This seat fixes the position of a levelled instrument deck on a loose 6 mm steel ball, in every direction across the vertical. The ball itself lies in the cupped tip of a levelling screw, 5.1 mm across, whose rim is 1.9 mm below the ball's centre.

From the ball's centre: the deck's boss, 15 mm across, faces down 3.3 mm above, and has a 9 mm hole, 5 mm deep, on the same axis.

Load is 85 N from the hold-down springs plus up to 17 N of weight; a 15 g knock in transport raises the total to 340 N. During handling the deck can lift 3.8 mm off at this point, and the ball must not get lost. Tilt is up to 1.15 degrees. Cleanroom conditions, with a smear of grease. Yearly need: 60.

A 45° cone centres the ball on a full circle, 6 cos 45° = 4.2 mm across. At 340 N the flank carries 481 N over 13.3 mm, about 36 N/mm, which comes to some 650 MPa. Hardened 440C takes that easily and keeps its ground surface. The seat is turned, hardened, then ground in the cone. A 3.2 mm hole at the apex gives the wheel room and lies inside the contact circle.

The rim is carried down to 4.2 mm from the boss, 0.9 mm past the ball's centre. With the deck lifted 3.8 mm, the rim is still 0.1 mm below the ball's top, but a tilt of 1.15 degrees raises one side of it by as much. To get out there, the ball would have to pass between the edge of its cup and the rim. These are 2.6 mm apart across and 4.9 mm in height, a gap of about 5.6 mm for a 6 mm ball, so it stays captive.

The 12 mm head seats on the boss and sets the height. An 8.94 mm shank is bonded in the 9 mm hole.

CAD program (FreeCAD, mm):

```python
"""Cone seat. The origin is on the face of the deck's boss, 3.3 mm above the ball's centre, and Z points down."""

import FreeCAD as App
import Part
from FreeCAD import Vector
from math import cos, radians, tan

UP = Vector(0, 0, -1)
BOND = 0.06  # a bonded shank is so much under its hole
BALL_D = 6
BOSS_ABOVE_BALL = 3.3
SEAT_D = 12
SEAT_SHANK_D = 9  # the deck's hole for the shank
SEAT_SHANK = 4.5
CONE_HIGH = 4.2  # its rim keeps the loose ball in
SEAT_SLOPE = 45
CONE_RELIEF_D = 3.2  # room for the grinding wheel
RELIEF_FLOOR = -1.5


def drill(at, along, d, depth):
    hole = Part.makeCylinder(d / 2, depth, at, along)
    tip = Part.makeCone(d / 2, 0, 0.3 * d, at + along * depth, along)
    return hole.fuse(tip)


def seat_blank(high):
    """The head bears on the deck's boss."""
    r, shank = SEAT_D / 2, (SEAT_SHANK_D - BOND) / 2
    lead = Part.makeCone(shank - 0.3, shank, 0.8, Vector(0, 0, -SEAT_SHANK))
    return lead.multiFuse([
        Part.makeCylinder(shank, SEAT_SHANK - 0.8, Vector(0, 0, 0.8 - SEAT_SHANK)),
        Part.makeCylinder(r, high - 0.2),
        Part.makeCone(r, r - 0.2, 0.2, Vector(0, 0, high - 0.2)),
    ]).removeSplitter()


SEAT_APEX = BOSS_ABOVE_BALL - BALL_D / 2 / cos(radians(SEAT_SLOPE))
SEAT_FLANK = (SEAT_D / 2, SEAT_APEX + SEAT_D / 2 * tan(radians(SEAT_SLOPE)))

part = seat_blank(CONE_HIGH)
part = part.cut(Part.makeCone(0, SEAT_FLANK[0], SEAT_FLANK[1] - SEAT_APEX, Vector(0, 0, SEAT_APEX)))
part = part.cut(drill(Vector(0, 0, CONE_HIGH), UP, CONE_RELIEF_D, CONE_HIGH - RELIEF_FLOOR))

result = part.removeSplitter()
Part.show(result)
```
